Under a drone's hub plate, between two cheeks 22.4 mm apart, this part carries the crank that raises the right landing leg and stops it when the leg is down; 50 are made a year. From the leg's pivot and the plate's underside, the crank's axis lies 4.5 mm outboard and 28.1 mm down, and its journal runs in a bush 14 mm in outside diameter and 8 mm long; the crank, 5.5 mm thick with a 17 mm throw and a 6 mm end radius, fills the space from 3.5 mm on one side of the mid-plane to 2 mm on the other, and must come to rest with its pin 14 mm outboard and 14 mm down. A hard landing pulls the pin with 830 N, inward and 51 degrees below level, 11 mm beside the bush's middle.

Stop and bearing must keep their distance, because it decides how far the crank passes dead centre. I mill both from one bar of 6061.

The base is a 60 mm long block that fills the 22.4 mm between the cheeks. Its thickness follows from the stop: the pin rests 14 mm down and the crank's end has a 6 mm radius, so the underside lies 7.97 mm below the plate. The crank lands directly on it.

A pillow 20 mm wide and 8.9 mm thick hangs beside the crank, 0.3 mm clear of it, with a reamed 14 mm seat for the bush. The pull's level part, 520 N, bends it over 20 mm: 10.4 N m on 593 mm³, or 18 MPa; 650 N down, 12 mm off its middle, adds 30 MPa. The weakest place is lower, where the seat leaves only 3 mm on either side: there the same 7.8 N m falls on 79 mm³ and makes 98 MPa, and the plain pull on 53 mm² adds 12. That 110 MPa is still under half of the 240 MPa at which 6061-T6 yields. The pull's offset also loads the bush at its edge, which a landing test must prove.

Four M3 screws hold the block to the plate, and two cross holes take the cheeks' bolts.

CAD program (CadQuery, mm):

```python
"""Right gear mount. Hangs under the lower plate between the cheeks, with the crank's bearing and stop; y is measured from the leg's pivot."""

import math
import cadquery as cq

CLEAR_M3 = 3.4
LOWER_Z = 399
SIDES = (1, -1)
SKID_Y = 235
DAMPER_D = 26
LEG_L, LEG_LEAN = 350, 25
LEG_Y = SKID_Y - LEG_L * math.sin(math.radians(LEG_LEAN))
LEG_Z = DAMPER_D / 2 + LEG_L * math.cos(math.radians(LEG_LEAN))
LEVER = 26
CRANK = 17
LINK = 40
LINK_X = -3.5
CRANK_R = 6
CRANK_T = 5.5
DEAD_CENTRE = 48
PAST_CENTRE = 8
CHEEK_X = 11.2
MOUNT_Y, MOUNT_BOLT_Y, MOUNT_SCREW_Y, MOUNT_SCREW_X = (50, 110), (57, 94), (66, 104), 6.5
BUSH_SEAT = 14
PILLOW_W, PILLOW_X = 20, LINK_X + CRANK_T + 0.3


def polar(r, angle, centre=(0, 0)):
    return (centre[0] + r * math.cos(math.radians(angle)), centre[1] + r * math.sin(math.radians(angle)))


LEG_PIVOT = (LEG_Y, LEG_Z)
LEVER_PIN = polar(LEVER, 90 + LEG_LEAN, LEG_PIVOT)
CRANK_ALONG, CRANK_ACROSS = polar(CRANK, PAST_CENTRE)
CRANK_AXIS = polar(math.sqrt(LINK**2 - CRANK_ACROSS**2) - CRANK_ALONG, DEAD_CENTRE, LEVER_PIN)
CRANK_PIN = polar(CRANK, DEAD_CENTRE + PAST_CENTRE, CRANK_AXIS)
MOUNT_T = round(LOWER_Z - CRANK_PIN[1] - CRANK_R, 2)
CRANK_DROP = round(LOWER_Z - CRANK_AXIS[1], 2)
MOUNT_SCREWS = [(u * MOUNT_SCREW_X, y) for y in MOUNT_SCREW_Y for u in SIDES]

axis = CRANK_AXIS[0] - LEG_Y

mount = (
    cq.Workplane("XY", origin=(0, MOUNT_Y[0] - LEG_Y, -MOUNT_T))
    .box(2 * CHEEK_X, MOUNT_Y[1] - MOUNT_Y[0], MOUNT_T, centered=(True, False, False))
    .edges("|Z")
    .fillet(2)
    .faces(">Z")
    .workplane(origin=(0, 0, 0))
    .pushPoints([(x, y - LEG_Y) for x, y in MOUNT_SCREWS])
    .hole(3)
)

pillow = cq.Workplane("XY", origin=(PILLOW_X, axis, -CRANK_DROP - PILLOW_W / 2)).box(
    CHEEK_X - PILLOW_X, PILLOW_W, CRANK_DROP + PILLOW_W / 2 - MOUNT_T, centered=(False, True, False)
)
bush_seat = cq.Workplane("YZ", origin=(0, axis, -CRANK_DROP)).circle(BUSH_SEAT / 2).extrude(CHEEK_X)
bolts = (
    cq.Workplane("YZ")
    .pushPoints([(y - LEG_Y, -MOUNT_T / 2) for y in MOUNT_BOLT_Y])
    .circle(CLEAR_M3 / 2)
    .extrude(20, both=True)
)

result = mount.union(pillow).cut(bush_seat).cut(bolts)
```
